This is the load-carrying frame of a small racing quadcopter; 150 a year. The datum is the craft's centre, x aft, y right.

- Four motors at (±32.5, ±38.5): base 10 mm across, three M1.4 screws from below on a 6.6 mm circle, one pointing outward. A 2.8 mm shaft clip must be reachable from below.
- Board stack: four M2 screws driven from below, 18.0 mm out on both axes. They must stand unaided during assembly.
- A USB socket, 7.5 x 2.5 mm and turned 45°, reaches down through the plate at (-2.6, 1.1).
- A foam pad sticks underneath, x 4.5 to 15.5, 16 mm wide.
- On top behind the stack: a 10 mm square receiver at (27.5, -3.5), and a capacitor 6.3 mm across from x 22.5 to 29.5 at y 4.9.
- A soft tail mount plugs in at x 37.1 to 39.1, 7 mm wide.
- Loads: 1 N lift per motor; a 20 N upward knock 10 mm beyond any motor axis.
- Every gram counts.

The knock decides the arms. I take 2 mm 7075-T6 sheet and arms 7.5 mm wide. At the root, 20 N x 45 mm over 5 mm³ is 180 MPa. A 14 x 2.5 mm slot in the outer half of each arm brings the stress there to the same 180 MPa, well below a yield near 500, so that metal can go.

Motor pads are 11.6 mm across for the 10 mm bases, with a 3.2 mm hole for the shaft clip. The stack holes are tapped M2: five turns in 2 mm hold the screws upright.

A 23 mm opening under the boards saves weight and passes the USB socket. It stops where the foam pad begins, and leaves 3.7 mm strips at the front arms that a load test must prove. The tail shelf is 13 mm wide, and its 13 x 6 mm opening leaves a 3.5 mm rail each for receiver and capacitor.

Outline and openings are laser-cut; screw and shaft holes are drilled in a jig. The plate is then tumbled and anodised.

The part in build123d (millimetres):

```python
"""Centre plate."""

import functools
import math
from build123d import *

MOTOR_X, MOTOR_Y = 32.5, 38.5
ARM = math.hypot(MOTOR_X, MOTOR_Y)
ROTORS = {"front left": (-1, -1, -1, -11), "rear left": (1, -1, 1, 194), "rear right": (1, 1, -1, 171), "front right": (-1, 1, 1, 10)}
PLATE_Z, PLATE_T = 18, 2
DECK = PLATE_Z + PLATE_T
ARM_W, PAD_D, PLATE_FILLET = 7.5, 11.6, 1.5
ARM_SLOT, ARM_SLOT_AT = (14, 2.5), 36  # lightens the outer half of each arm
LUG_R = 2.5
TONGUE_X, TONGUE_W = 41.2, 13  # shelf for receiver, capacitor and rear mount
TENON = (2, 7)  # slot in the shelf for the rear mount's tenon
LIGHTEN_D, LIGHTEN_AT = 6, 11.5
SHELF_OPENING, SHELF_OPENING_X = (13, 6), 28.5  # leaves a rail each for receiver and capacitor
SHAFT_HOLE, MOTOR_HOLE = 3.2, 1.5
STACK_OPENING_D, OPENING_R = 23, 3  # under the boards, for lightness, air and the USB socket; cut off at the battery pad
FOAM, FOAM_X = (16, 11, 4), 10
MOUNT_FRONT = 37.1
MOTOR_PCD = 6.6
PATTERN = 25.5
POST = 2
POSTS = [(PATTERN / math.sqrt(2) * x, PATTERN / math.sqrt(2) * y) for x, y in ((0, -1), (1, 0), (0, 1), (-1, 0))]


def sin(degrees):
    return math.sin(math.radians(degrees))


def cos(degrees):
    return math.cos(math.radians(degrees))


def arm_angle(rotor):
    sx, sy = ROTORS[rotor][:2]
    return math.degrees(math.atan2(sy * MOTOR_Y, sx * MOTOR_X))


ARMS = [Rot(0, 0, arm_angle(rotor)) for rotor in ROTORS]
MOTORS = [arm * Pos(ARM, 0, DECK) for arm in ARMS]
MOTOR_SCREWS = [(MOTOR_PCD / 2 * cos(a), MOTOR_PCD / 2 * sin(a)) for a in (0, 120, 240)]


@functools.cache
def plate_outline():
    with BuildSketch() as outline:
        RectangleRounded(PATTERN + 2 * LUG_R, PATTERN + 2 * LUG_R, LUG_R, rotation=45)
        RectangleRounded(TONGUE_X, TONGUE_W, LUG_R, align=(Align.MIN, Align.CENTER))
        with Locations(*ARMS):
            Rectangle(ARM, ARM_W, align=(Align.MIN, Align.CENTER))
            with Locations((ARM, 0)):
                Circle(PAD_D / 2)
        face = outline.face()
        fillet([v for v in outline.vertices() if sum(face.is_inside((v.X + 0.1 * cos(a), v.Y + 0.1 * sin(a))) for a in range(5, 360, 10)) > 20], PLATE_FILLET)
    return outline.sketch


def plate_holes():
    """Diameter: the places of the plate's drilled holes. Those of the posts are tapped."""
    return {MOTOR_HOLE: [tuple((motor * Pos(x, y)).position)[:2] for motor in MOTORS for x, y in MOTOR_SCREWS],
            POST: POSTS,
            SHAFT_HOLE: [tuple(motor.position)[:2] for motor in MOTORS]}


def plate_blank():
    """The outline with its openings."""
    with BuildSketch() as opening:
        Circle(STACK_OPENING_D / 2)
        split(bisect_by=Plane.YZ.offset(FOAM_X - FOAM[1] / 2), keep=Keep.BOTTOM)
        fillet(opening.vertices().group_by(Axis.X)[-1], OPENING_R)
    with BuildSketch() as blank:
        add(plate_outline())
        add(opening.sketch, mode=Mode.SUBTRACT)
        with Locations((LIGHTEN_AT, 0)):
            Circle(LIGHTEN_D / 2, mode=Mode.SUBTRACT)
        with Locations(*[arm * Pos(ARM_SLOT_AT, 0) for arm in ARMS]):
            SlotOverall(*ARM_SLOT, mode=Mode.SUBTRACT)
        with Locations((SHELF_OPENING_X, 0)):
            RectangleRounded(*SHELF_OPENING, 2, mode=Mode.SUBTRACT)
        with Locations((MOUNT_FRONT + TENON[0] / 2, 0)):
            RectangleRounded(*TENON, 0.3, mode=Mode.SUBTRACT)
    return blank.sketch


with BuildPart() as plate:
    extrude(plate_blank(), amount=PLATE_T)
    for d, places in plate_holes().items():
        with Locations(*places):
            Hole(d / 2)

result = plate.part
```
